Inside a slipping gear of a prosthetic thumb sits the core that takes its torque to the thumb's fork. The gear is a bronze ring, 5 mm wide with a 12 mm bore, which the core must centre and let turn. Between them goes a bought tolerance ring, 11 mm inside, 12 mm outside and 4 mm wide, split by a 2.6 mm gap, which slips at up to 2.5 N m. Two ground pins cross the fork: 3.015 mm on the axis, and 2.015 mm at 4.9 mm from it. Bushes leave 5.6 mm of width between them. It works in grease, with sweat about; 400 a year.

At 4.9 mm radius, 2.5 N m is 510 N on the small pin, and the core also runs inside bronze. Stainless 420, hardened to 50 HRC, suits both, and sweat too.

It is turned 5.5 mm wide. A groove 11 mm in diameter and 4.1 mm wide holds the tolerance ring, and the 0.7 mm land on each side, 11.94 mm in diameter, centres the gear with 0.06 mm of play. Lands, groove and the 3.05 mm bore come from one chucking, so they run true.

The small pin reaches out to 5.9 mm, past the groove's floor at 5.5 mm. A closed hole would break through there, so I mill a keyway 2.05 mm wide, open to the outside, and the pin stands in the tolerance ring's gap. The round pin meets the keyway's flat flank along a line, with 510 / 5.5 = 93 N on each mm. For steel on steel (110,000 MPa for the pair) and the pin's 1 mm radius, the Hertz pressure is sqrt(93 x 110,000 / (3.14 x 1)) = 1800 MPa. Soft 420 yields from about 600 MPa of such pressure and would dent; at 50 HRC it bears some 2300 MPa, so the core is hardened after milling.

The part in OpenSCAD (millimetres):

```openscad
// Clutch hub. Keyed to the carrier by joint pin and clutch pin. The tolerance ring lies in its groove, and its two lands centre the wheel.

$fn = 96;

HUB_W = 5.5;
BUSH_BORE = 3.05;
EYE_BORE = 2.05;
CLUTCH_D = 12;
CLUTCH_PLAY = 0.06;
CLUTCH_GROOVE_D = 11;
KEYWAY_FLOOR = 3.8;
SLIP_RING_W = 4;
CLUTCH_GROOVE_W = SLIP_RING_W + 0.1;

// A cylinder from z0 to z1.
module boss(d, z0, z1) {
    translate([0, 0, z0])
        cylinder(d = d, h = z1 - z0);
}

// A block between two opposite corners.
module pad(x0, x1, y0, y1, z0, z1) {
    translate([x0, y0, z0])
        cube([x1 - x0, y1 - y0, z1 - z0]);
}

difference() {
    union() {
        boss(CLUTCH_GROOVE_D, -HUB_W / 2, HUB_W / 2);
        for (over = [0, 180])
            rotate([over, 0, 0])
                boss(CLUTCH_D - CLUTCH_PLAY, CLUTCH_GROOVE_W / 2, HUB_W / 2);
    }
    boss(BUSH_BORE, -HUB_W, HUB_W);
    pad(KEYWAY_FLOOR, CLUTCH_D, -EYE_BORE / 2, EYE_BORE / 2, -HUB_W, HUB_W);
}
```
